At each end of a belt actuator something has to catch the carriage if its drive runs on at creep speed, 0.4 m/s. It takes 3.2 J at worst. We need 240 a year.

It sits on the front of an aluminium end housing. Take that front face and the housing's base, which the carriage approaches, as datums. The front has two 6 mm holes, 16 apart and 6 from the base; they open into a hollow 5.5 mm down. Next to the base runs the profile, with a channel 31.5 wide along its middle. The belt's back moves in it, 8.5 below the housing's front.

A flat block on the carriage, 39 wide, reaches from 7 above to 1.3 below the front face, and goes on 30 wide to 6.8 below. At the end of normal travel it is 17 from the base. On both sides of it, 40 apart, the carriage's arms reach 7 further toward the housing, so they strike its base once the block is 7 from it; the carriage has to stop before that. Tool plates sweep past 7 above the front face. It should push in by hand and survive oil.

It must give by several millimetres, resist oil and fit without screws. At 240 a year one mould pays, so it is a single NBR moulding.

The nose is 22 mm wide and 12 long. It leaves 5 mm free after normal travel, and it reaches 6 mm below the housing's front, into the profile's channel, where it bears on the housing's base. Most of the blow thus goes into aluminium and not into the pegs. It stays 2.5 mm clear of the belt. Taking 3.2 J in 5 mm of squeeze means 640 N on average; the rubber's grade has to be tested for that.

A 35 mm wide plate lies on the housing's front. At 6 mm thick it stays 1 mm below passing tool plates. Two 6.5 mm pegs squeeze into the 6 mm holes, and barbs 7.6 mm across catch in the hollow behind.

The model, in build123d:

```python
"""Bumper. z = 0 lies on the housing's front, y runs toward the carriage; the nose bears on the housing's base."""

from build123d import *

LEFT, RIGHT = SIDES = (-1, 1)
LEAD_IN = 0.5
HOUSING_D = 59
AXLE_Y = -35
POCKET_STEPS = [(37, 38), (29, 44)]  # length and depth
BUMPER_W, BUMPER_T, BUMPER_SEAT, BUMPER_SKIRT = 35, 6, 12, 7
NOSE_W, NOSE_LENGTH, NOSE_DROP, BUMPER_R = 22, 12, 6, 1.5
PEG_D, PEG_X, PEG_Z, PEG_PRESS = 6, 8, 6, 0.5
BARB_SPAN, BARB_W, BARB_L = 7.6, 2.5, 1.5  # the barbs catch inside the pulley pocket
PEG_LENGTH = HOUSING_D + AXLE_Y - POCKET_STEPS[0][0] / 2


def rod(d, z0, z1, mode=Mode.ADD):
    with Locations((0, 0, (z0 + z1) / 2)):
        Cylinder(d / 2, abs(z1 - z0), mode=mode)


with BuildPart() as piece:
    with BuildSketch():
        with Locations((0, (BUMPER_SKIRT - BUMPER_SEAT) / 2)):
            RectangleRounded(BUMPER_W, BUMPER_SEAT + BUMPER_SKIRT, BUMPER_R + 1)
        with Locations((0, NOSE_LENGTH / 2)):
            RectangleRounded(NOSE_W, NOSE_LENGTH, BUMPER_R + 1)
    extrude(amount=BUMPER_T)
    fillet(piece.edges().group_by(Axis.Z)[-1], BUMPER_R)
    with BuildSketch():
        with Locations((0, NOSE_LENGTH / 2)):
            RectangleRounded(NOSE_W, NOSE_LENGTH, BUMPER_R + 1)
    extrude(amount=-NOSE_DROP)
    # Pegs, each with a pair of barbs
    tip = -PEG_LENGTH - BARB_L
    with Locations(*[(s * PEG_X, -PEG_Z) for s in SIDES]):
        rod(PEG_D + PEG_PRESS, tip, 0)
    chamfer(piece.edges().group_by(Axis.Z)[0], LEAD_IN)
    with BuildSketch(*[Plane.YZ.offset(s * PEG_X) for s in SIDES]):
        with Locations((-PEG_Z, -PEG_LENGTH)):
            Polygon((BARB_SPAN / 2, 0), (-BARB_SPAN / 2, 0), (1 - PEG_D / 2, -BARB_L), (PEG_D / 2 - 1, -BARB_L), align=None)
    extrude(amount=BARB_W / 2, both=True)

result = piece.part
```
